A round opening in the ABS crown of a window cleaning robot sits straight over its fan motor and needs a coloured cover. Measured up from the glass on the opening's axis, the crown's rim ends at z = 89.8, a seat 33.2 mm across lies at z = 88.4, and a 29 mm hole goes on down to a land that faces downwards at z = 84 all the way round. The motor's flat end stands at z = 81.5 and its bearing boss, 10 mm across, at 84.5. Its two terminals stand 10 mm either side of the axis and reach z = 85; from each a lead 1.6 mm thick runs over the flat end, both to the same side and square to the line between the terminals, with its middle at z = 82.8. The cover must lie flush within 0.3 mm, go on from above at any angle and stay put when the robot is knocked or turned over, in sun and damp air up to 40 °C; 60,000 a year.

The cover carries no load but its own, so a thin ABS disc is enough. Cement holds it, because snap hooks would foul the motor's leads.

The disc is 33 mm across and 1.6 mm thick, which fills the seat and stands 0.2 mm proud of the rim. Its upper edge is rounded by 0.4 mm.

The disc is cemented to the seat, which gives it a ring 1.6 mm wide all round, outside the 0.4 mm bevel at the hole's mouth. A thin coat of solvent cement for ABS joins the two without a film that would lift the disc, and damp air at 40 °C doesn't loosen it.

Hooks that catch under the land would have to pass the leads. A lead's top lies at z = 83.6, which leaves only 0.4 mm under the land for a barb. A hook with a barb of useful depth ends at z = 82.4. With the cap turned about 45° from the terminals, it would come down on a lead and leave it 0.9 mm over the steel can, where it needs 1.6 mm; the lead could chafe through there. The plain disc stays 3.4 mm above the terminals and goes on at any angle, and its mould needs no slides.

The part in FreeCAD (millimetres):

```python
"""Top cap."""

import FreeCAD as App
import Part
from FreeCAD import Vector

TOP_Z = 90
CAP_D = 33
CAP_T = 1.6


def make_top_cap():  # a plain disc, cemented to its seat
    cap = Part.makeCylinder(CAP_D / 2, CAP_T, Vector(0, 0, TOP_Z - CAP_T))
    top_edges = [e for e in cap.Edges if abs(e.BoundBox.ZMin - TOP_Z) < 0.01]
    return cap.makeFillet(0.4, top_edges)


result = make_top_cap()
Part.show(result)
```
